A servo-driven puppet, lying face up, needs a left thigh that swings at the hip and carries a loose shin. Take the hip axis as datum, with the drive crank level and pointing to the body's middle: the thigh is clamped there between M3 nuts, the drive link's M3 countersunk screw (head 6.72 mm, flush with the back) sits 15 mm inward, and the shin's M3 screw is clamped between thin nuts at 20.2 mm outward and 42.4 mm down. From that position it turns 55 degrees down and inward and 70 degrees up. A mirror-image thigh, on the same level and driven separately, pivots 59 mm away, and the two must never touch. A stalled servo can put 11 N on the crank screw, square to the crank; 20 are needed a year.

Clearance shapes this piece, not strength. A stalled servo gives 11 N x 15 mm = 165 N mm at the hip, and the sheet is about 19 mm deep there, so the stress is only around 1 MPa. Routed 3 mm PVC has plenty in hand.

The tight place is the bottom of the swing. At 55 degrees down the knee end points at the other thigh, and with both down each has only 29.5 mm to the middle. I end the outline within 8 mm of the knee's axis and round its inner corner to 5 mm. The thigh then stops 1.9 mm short of the middle, which leaves just under 4 mm between the two.

Hip, knee and crank holes are all 3.2 mm, drilled in one set-up so that the 15 mm crank is true. The crank's hole is countersunk to 6.9 mm from the back, which hides the screw head. The outer edge curves from hip to knee in large radii, like a leg.

The model, in FreeCAD:

```python
"""Left thigh, on the left as one looks at the puppet's face.

It is drawn from the back: the hip's axis is the origin, +X points outward, and z = SHEET is the back.
"""

import math

import FreeCAD as App
import Part
from FreeCAD import Vector

SHEET = 3
CRANK = 15
THIGH, THIGH_SPLAY = 47, 25.5  # hip to knee, and its angle outward while the crank is level
KNEE = (THIGH * math.sin(math.radians(THIGH_SPLAY)), -THIGH * math.cos(math.radians(THIGH_SPLAY)))
M3_HOLE = 3.2
COUNTERSINK = 6.9
THIGH_CORNERS = [(-21, 5, 5), (7, 5.3, 28), (24.5, -13, 36), (28.5, -46, 5.5), (20.5, -48.5, 5), (11.5, -40, 10),
                 (10, -30.5, 15), (1.5, -15.5, 20), (-21, -6.5, 7)]


def outline(corners):
    """A face with straight sides and a radius at each corner."""
    points = [Vector(x, y, 0) for x, y, _ in corners]
    arcs = []
    for i, (_, _, r) in enumerate(corners):
        corner = points[i]
        back = (points[i - 1] - corner).normalize()
        ahead = (points[(i + 1) % len(points)] - corner).normalize()
        half = back.getAngle(ahead) / 2
        inward = (back + ahead).normalize()
        tangent = r / math.tan(half)
        arcs.append((corner + back * tangent,
                     corner + inward * (r / math.sin(half) - r),
                     corner + ahead * tangent))
    edges = []
    for i, (start, middle, end) in enumerate(arcs):
        edges.append(Part.Arc(start, middle, end).toShape())
        edges.append(Part.LineSegment(end, arcs[(i + 1) % len(arcs)][0]).toShape())
    return Part.Face(Part.Wire(edges))


thigh = outline(THIGH_CORNERS).extrude(Vector(0, 0, SHEET))
for x, y in ((0, 0), KNEE, (-CRANK, 0)):
    thigh = thigh.cut(Part.makeCylinder(M3_HOLE / 2, SHEET + 2, Vector(x, y, -1)))
sink = (COUNTERSINK - M3_HOLE) / 2
thigh = thigh.cut(Part.makeCone(M3_HOLE / 2, COUNTERSINK / 2, sink, Vector(-CRANK, 0, SHEET - sink)))

result = thigh
Part.show(result)
```
